This plate floats on four rubber damping balls at the nose of a drone and carries a 40 g camera on a bracket, plus up to 50 g of extra load, at up to 2.4 times gravity. From the centre of the ball pattern, the balls stand 19.5 mm to each side and 11.25 mm fore and aft, each gripping a 2 mm thick edge with a neck of 7.6 mm between lips of 10.6 mm; the bracket's two 2.2 mm thread-forming screws sit 8 mm to each side and reach 5 mm below the plate's top, and an aerial holder with a foot of 14 x 6.4 mm is glued on 15.75 mm behind the centre. Another plate lies 10 mm below, and 2,000 are needed each year.

The balls grip a 2 mm edge, so the whole plate is 2 mm thick. The camera and the extra load make 90 g, and the plate itself, the bracket and the aerial holder with its aerials add about 11 g. At 2.4 g the balls carry 0.101 x 9.81 x 2.4 = 2.4 N, about 0.6 N each, which PA6-GF30 takes easily.

Screws need more depth than 2 mm. Two bosses, 4.8 mm in diameter, go 4 mm down from the underside, which gives the threads 6 mm of plastic and still leaves 6 mm above the plate below.

The outline follows the loads. Each corner is rounded about its ball hole with a 6 mm radius, so the 10.6 mm lip is backed all round. The sides draw in between the balls, and the rear edge runs back far enough to carry the aerial holder's whole foot. A round eye with an oval window stands out from the middle of the front edge.

Everything can be drawn straight up or down, so the mould has a flat parting and no slides.

CAD program (CadQuery, mm):

```python
"""Camera plate. The nose points to -y; the centre of the ball pattern lies at x = 0, y = -51.25, and the plate's underside at z = 63."""

import cadquery as cq


def pair(x, y):
    return [(x, y), (-x, y)]


WALL = 2
PLATE = 2.5
DRAFT = 1
SMALL_BOSS_D = 4.8
SMALL_PILOT = 1.75
NOSE_Z = 50.5
DAMPERS = pair(19.5, -62.5) + pair(19.5, -40)
DAMPER_H = 10
DAMPER_NECK = 7.6
PLATFORM_Z = NOSE_Z + PLATE + DAMPER_H
PLATFORM_TOP = PLATFORM_Z + WALL
PLATFORM_EYE_Y, PLATFORM_EYE_D, PLATFORM_WINDOW = -55.5, 18.5, (10.5, 12.5)
BRACKET_Y = -51.3
BRACKET_SCREW_X = 8


def outline(*corners):
    """A closed outline; the third number rounds that corner."""
    points = [(x, y) for x, y, _ in corners]
    sketch = cq.Sketch().polygon(points + points[:1])
    for x, y, radius in corners:
        corner = cq.selectors.NearestToPointSelector((x, y, 0))
        sketch = sketch.reset().vertices(corner).fillet(radius)
    return sketch.reset()


def both_sides(*corners):
    """An outline that is the same left and right, from the corners of its +x half."""
    return outline(*corners, *[(-x, *rest) for x, *rest in reversed(corners)])


BRACKET_SCREWS = pair(BRACKET_SCREW_X, BRACKET_Y)

plate = (
    cq.Workplane("XY", origin=(0, 0, PLATFORM_Z))
    .placeSketch(both_sides((11.5, -59, 2), (13.2, -68.6, 5), (25.6, -68.6, 6), (25.6, -58.5, 6), (21.5, -51.3, 5), (25.6, -44, 6), (25.6, -33.9, 6), (15, -33.9, 2), (12, -31, 2)))
    .extrude(WALL)
)

# a round eye with an oval window
eye = cq.Workplane("XY", origin=(0, PLATFORM_EYE_Y, PLATFORM_Z))
plate = plate.union(eye.circle(PLATFORM_EYE_D / 2).extrude(WALL))
plate = plate.cut(eye.slot2D(PLATFORM_WINDOW[1], PLATFORM_WINDOW[0], 90).extrude(WALL))

# the bosses hang from the underside and narrow downwards
underside = cq.Plane(origin=(0, 0, PLATFORM_Z), xDir=(-1, 0, 0), normal=(0, 0, -1))
bosses = cq.Workplane(underside).pushPoints(BRACKET_SCREWS).circle(SMALL_BOSS_D / 2).extrude(4, taper=DRAFT)

top = cq.Workplane("XY", origin=(0, 0, PLATFORM_TOP))
result = (
    plate.union(bosses)
    .copyWorkplane(top)
    .pushPoints(DAMPERS)
    .hole(DAMPER_NECK)
    .copyWorkplane(top)
    .pushPoints(BRACKET_SCREWS)
    .hole(SMALL_PILOT)
)
```
